One of two posts that carry a robot's shoulders, head and shells. Datum: its foot, on the chassis; z up, y backward.

- Chassis: two M5 screws from below at y = ±10
- Shoulder plate: rests on top at z = 760.6; two M5 screws at y = ±10
- Gusset: on the outer face, 10 mm outboard of the screw line; M5 screws at y = ±10, z = 35 and 85; its top edge is at z = 100
- Two shell carriers: on the same face, centred at z = 392.6 and 692.6; each has M5 screws at y = ±10, 30 mm above and below centre, and must be set to height by 4 mm pins 45 mm above and below centre
- Cables climb the inner face on clips placed at assembly
- Load: 25 N backward, 1,035 mm above the foot
- Indoors
- 2,000 a year

Many screws meet two faces of this post, so slotted profile saves most of the drilling: nuts slide in the slots to gusset, carriers and cable clips. A 20 × 40 mm section in 6063-T6 has slots 20 mm apart, which matches every screw pair.

The 40 mm side lies along the push. At the gusset's top edge the moment is 25 × 935 = 23.4 N m. With a section modulus of about 2,500 mm³, that is 9 MPa. Stiffness matters more: bending of the post moves the load point by about 2 mm.

The profile is sawn to 760.6 mm. Its two cores are tapped M5, 15 mm deep at each end, for the chassis and the shoulder plate.

A nut in a slot can slip, so four 4 mm cross holes take the pins that fix the carriers' heights. They are drilled through in a jig.

The part in CadQuery (millimetres):

```python
"""Upright."""

import cadquery as cq

HEAVY = 3.42
SIDES = (1, -1)  # above, then below a carrier's centre
CHASSIS_Z = 24
CHASSIS_TOP = CHASSIS_Z + HEAVY
UPRIGHT_Y = 70
UPRIGHT_W = 20
UPRIGHT_TOP = 788
SLOT_LIP = 1.6
CORE_D = 4.2
CORE_THREAD = 15
UPRIGHT_L = UPRIGHT_TOP - CHASSIS_TOP
SLOTS_Y = (UPRIGHT_Y - UPRIGHT_W / 2, UPRIGHT_Y + UPRIGHT_W / 2)
CARRIER_PITCH = 90
SKIRT_CARRIER_Z, CHEST_CARRIER_Z = 420, 720
CARRIER_PIN = (4, 24)
CARRIER_PINS = [z + end * CARRIER_PITCH / 2 for z in (SKIRT_CARRIER_Z, CHEST_CARRIER_Z) for end in SIDES]


def upright_section():
    """The outline of the 20 x 40 profile, and its middle cavity."""
    half, core = UPRIGHT_W / 2, UPRIGHT_W / 2
    groove = [(3.1, 0), (3.1, SLOT_LIP), (5.5, SLOT_LIP), (5.5, 3.3), (2.8, 6.1)]  # along the face, and deep
    groove = [(-u, v) for u, v in groove] + groove[::-1]
    side = [(half - v, y + u) for y in (-core, core) for u, v in groove] + [(half, UPRIGHT_W - 1), (half - 1, UPRIGHT_W)]
    side += [(-u, UPRIGHT_W - v) for u, v in groove] + [(1 - half, UPRIGHT_W), (-half, UPRIGHT_W - 1)]
    cavity = [(2.8, -6.1), (5.9, -3), (8.2, -3), (8.2, 3), (5.9, 3), (2.8, 6.1)]
    return side + [(-x, -y) for x, y in side], cavity + [(-x, -y) for x, y in cavity]


UPRIGHT_CORES = [(0, y - UPRIGHT_Y) for y in SLOTS_Y]

outline, cavity = upright_section()
upright = (
    cq.Workplane("XY")
    .polyline(outline).close()
    .polyline(cavity).close()
    .pushPoints(UPRIGHT_CORES).circle(CORE_D / 2)
    .extrude(UPRIGHT_L)
)
for end in ("<Z", ">Z"):
    upright = upright.faces(end).workplane(origin=(0, 0, 0)).pushPoints(UPRIGHT_CORES).hole(5, CORE_THREAD)  # M5

pins = (
    cq.Workplane("YZ")
    .pushPoints([(0, z - CHASSIS_TOP) for z in CARRIER_PINS])
    .circle(CARRIER_PIN[0] / 2)
    .extrude(UPRIGHT_W, both=True)
)

result = upright.cut(pins)
```
